A toothed belt drives the reducer that tilts a robot's wrist. This part takes the belt's pull to the reducer's input.

- Belt: HTD 5M, 9 mm wide, 95 teeth. The motor's pulley has 36 teeth and flanges, and stands 150 mm away.
- Reducer input: a hub 42 mm across that stands 6 mm out of the case, with a 29 mm bore and six M3 threads on a 35.5 mm circle in its end face.
- The belt's middle runs 0.5 mm outside that end face.
- A cover lies about 9 mm outside the end face.
- Peak torque 3.2 N m, up to 3,200 rpm, reversing all day.
- Low inertia is wanted.
- 1,000 a year.

The belt's length settles the teeth: 95 × 5 = 475 mm, less twice 150, leaves 175 mm, half the teeth of both pulleys. With 36 on the motor, 34 remain here. The outside is then 53 mm across.

The pull is only 3.2 / 0.027 = about 120 N, so aluminium 6061-T6 will do, and it keeps the inertia low. The blank is turned and drilled, and the grooves are milled.

One side has a recess, 42 mm across and 5 mm deep, that fits over the hub and centres the pulley. The belt therefore pulls almost over the hub's end. A 4 mm web takes six M3 screws. Their heads lie in a 2 mm recess on the other side and end 7 mm from the hub's face, under the cover.

The face is 11 mm wide for the 9 mm belt. It has no flanges, because the motor's pulley guides the belt.

CAD program (CadQuery, mm):

```python
"""J5 reducer pulley. Its outer end, where the screw heads lie, is on z = 0; the hub's end face is at z = 6, and the reducer's case lies toward +z."""

import math
import cadquery as cq

CLEAR = {3: 3.4, 4: 4.5, 5: 5.5, 6: 6.6, 8: 9, 10: 11, 12: 13.5, 14: 15.5, 16: 18}
BORE, HUB, HUB_PCD, HUB_SCREW = 29, 42, 35.5, 3
BELT_PITCH = 5
BELT_LAND = 0.57
PULLEY_FACE, PULLEY_SEAT, PULLEY_WEB = 11, 6, 4
TOOTH_DEPTH, TOOTH_ROOT_R, TOOTH_TIP_R, TOOTH_FLANK = 2.16, 1.56, 0.48, 7  # the 5M pulley groove; its flanks open by so many degrees
TEETH = 34


def pulley_radius(teeth):
    return teeth * BELT_PITCH / (2 * math.pi) - BELT_LAND


def groove_flank(teeth):
    """One side of the groove on +x: where its flank leaves the root's arc, where it meets the tip's, and where that meets the rim."""
    rim, flank = pulley_radius(teeth), math.radians(TOOTH_FLANK)
    along = cq.Vector(math.cos(flank), math.sin(flank))
    across = cq.Vector(-math.sin(flank), math.cos(flank))
    root = cq.Vector(rim - TOOTH_DEPTH + TOOTH_ROOT_R, 0)
    aside = root.dot(across) + TOOTH_ROOT_R + TOOTH_TIP_R
    tip = across * aside + along * math.sqrt((rim - TOOTH_TIP_R) ** 2 - aside**2)
    return [(p.x, p.y) for p in (root + across * TOOTH_ROOT_R, tip - across * TOOTH_TIP_R, tip.normalized() * rim)]


def belt_grooves(teeth, height):
    root, tip, rim = groove_flank(teeth)
    outside = rim[0] + 1
    groove = (
        cq.Workplane("XY")
        .moveTo(*root)
        .lineTo(*tip)
        .radiusArc(rim, -TOOTH_TIP_R)
        .lineTo(outside, rim[1])
        .lineTo(outside, -rim[1])
        .lineTo(rim[0], -rim[1])
        .radiusArc((tip[0], -tip[1]), -TOOTH_TIP_R)
        .lineTo(root[0], -root[1])
        .threePointArc((pulley_radius(teeth) - TOOTH_DEPTH, 0), root)
        .close()
        .extrude(height)
        .val()
    )
    return cq.Workplane("XY").polarArray(0, 0, 360, teeth).eachpoint(lambda place: groove.moved(place))


r, sunk = pulley_radius(TEETH), PULLEY_SEAT - PULLEY_WEB

rim = (
    cq.Workplane("XY")
    .circle(r)
    .circle(HUB / 2)
    .extrude(PULLEY_FACE)
    .faces("<Z")
    .edges()
    .chamfer(0.3)
    .faces(">Z")
    .edges(cq.selectors.RadiusNthSelector(-1))
    .chamfer(0.3)
    .faces(">Z")
    .edges(cq.selectors.RadiusNthSelector(0))
    .chamfer(0.5)
    .cut(belt_grooves(TEETH, PULLEY_FACE))
)

web = (
    cq.Workplane("XY", origin=(0, 0, sunk))
    .circle(HUB / 2)
    .circle(BORE / 2)
    .polarArray(HUB_PCD / 2, 0, 360, 6)
    .circle(CLEAR[HUB_SCREW] / 2)
    .extrude(PULLEY_WEB)
)

result = rim.union(web)
```
